Fingers and loose cables must stay out of a turntable's ring gear and pinion. Design the upright guard around them; it rides on the lift's yoke.

Datum: lift axis on the yoke's top face, y toward the pinion, angles from x.
- Ring gear: radius 152, z = 69 to 88. The turning plate above it starts at z = 95.
- Motor bracket: x = ±70, y = 145 to 205, M4 threads in both sides at y = 164 and 186, z = 51.
- Yoke: 9 mm holes at x = ±154.25, y = 0.
- Four guide rods pass up through the yoke at x = ±150, y = ±80. Their caps, 28 across, reach z = 64 with the lift fully down.
- A folded lid rests on the guard's rear wall at z = 91, with its bends over the side walls.
- Lift fully up: the vehicle's deck, 2.5 thick, has its underside at z = 11. Its opening has radius 163 and, between x = ±80, reaches y = 216. No gap may open below the guard.
- Lift fully down: a gearmotor reaches z = 10 between −122° and −46°.

2,000 a year.

One strip of 1.5 mm 5052 can go all the way round, so I cut it flat by laser, roll the middle and fold the ends. It is powder coated black.

The rolled part has an inside radius of 153.5, which leaves 1.5 mm to the ring gear, 1 to the guide rods' caps and 8 to the deck's opening. The ends run along the motor bracket's sides, where the M4 screws hold them, and fold in behind it to meet with a 2 mm slit. Two tabs, 8.6 wide, drop into the yoke's holes and centre the rolled part.

The lower edge is at z = 5, so at full height it still hangs 6 mm below the deck's underside. Over the gearmotor it is notched up to z = 12, from −126° to −41°. That clears the motor by 2 mm and still ends within the deck's thickness. The upper edge is at z = 91, cut 2 mm lower under the lid's bends.

The model, in build123d:

```python
"""Gear guard. A skirt round column, ring gear and pinion; it is screwed to the motor bracket, and two tabs in the yoke centre it.

Here z counts from the floor with the lift down: the yoke's top face is at 155."""

import math
from build123d import *

CLEAR = {3: 3.4, 4: 4.5, 5: 5.5, 6: 6.6, 8: 9}
UP = (Align.CENTER, Align.CENTER, Align.MIN)
BOTH = (1, -1)
MODULE = 2
PINION_TEETH = 25
RING_TEETH = 150
TURN_PINION_Y = MODULE * (PINION_TEETH + RING_TEETH) / 2
BRACKET = (140, 60, 62)
GUARD_R, GUARD_T, GUARD_Z, GUARD_NECK_Y = 153.5, 1.5, (160, 246), 139  # its lower edge stays under the deck at full stroke
GUARD_TAB, GUARD_SCREW_Z, GUARD_SCREW_Y = (8.6, 11), 206, 11
GUARD_NOTCH, GUARD_NOTCH_Z = (-126, -41), 167  # over the lift's gearmotor: angles, height; this edge stays below the deck's top
GUARD_BACK = TURN_PINION_Y + BRACKET[1] / 2 + 2 * GUARD_T
LID_RELIEF = (62, 148, 2)  # the guard is lower under the lid's bends: from x, from y, depth


def polar(r, angle):
    return r * math.cos(math.radians(angle)), r * math.sin(math.radians(angle))


def polygon(points, mode=Mode.ADD):
    points = list(points)
    area = sum(a[0] * b[1] - b[0] * a[1] for a, b in zip(points, points[1:] + points[:1]))
    return Polygon(*(points if area > 0 else points[::-1]), align=None, mode=mode)


def guard_screws():
    return [(TURN_PINION_Y + j * GUARD_SCREW_Y, GUARD_SCREW_Z) for j in BOTH]


r, side, back = (v + GUARD_T / 2 for v in (GUARD_R, BRACKET[0] / 2, GUARD_BACK - GUARD_T))
x, y = polar(r, math.degrees(math.atan2(GUARD_NECK_Y, side) - math.acos(r / math.hypot(GUARD_NECK_Y, side))))
with BuildPart() as guard:
    with BuildSketch(Plane.XY.offset(GUARD_Z[0] - GUARD_TAB[1])):
        with BuildLine():
            ThreePointArc((x, y), (0, -r), (-x, y))
            for i in BOTH:
                FilletPolyline((i * x, y), (i * side, GUARD_NECK_Y), (i * side, back), (i, back), radius=1.5 * GUARD_T)
        trace(line_width=GUARD_T)
    extrude(amount=GUARD_Z[1] - GUARD_Z[0] + GUARD_TAB[1])
    with GridLocations(0, 2 * r + GUARD_TAB[0], 1, 2):
        Box(3 * r, 2 * r, GUARD_Z[0], align=UP, mode=Mode.SUBTRACT)
    with BuildSketch():
        polygon([(0, 0), *[polar(2 * r, angle) for angle in GUARD_NOTCH]])
    extrude(amount=GUARD_NOTCH_Z, mode=Mode.SUBTRACT)
    with Locations((0, LID_RELIEF[1], GUARD_Z[1])), GridLocations(2 * side, 0, 2, 1):
        Box(2 * (side - LID_RELIEF[0]), r, LID_RELIEF[2], align=(Align.CENTER, Align.MIN, Align.MAX), mode=Mode.SUBTRACT)
    with Locations(Plane.YZ), Locations(*guard_screws()):
        Hole(CLEAR[4] / 2)

result = guard.part
```
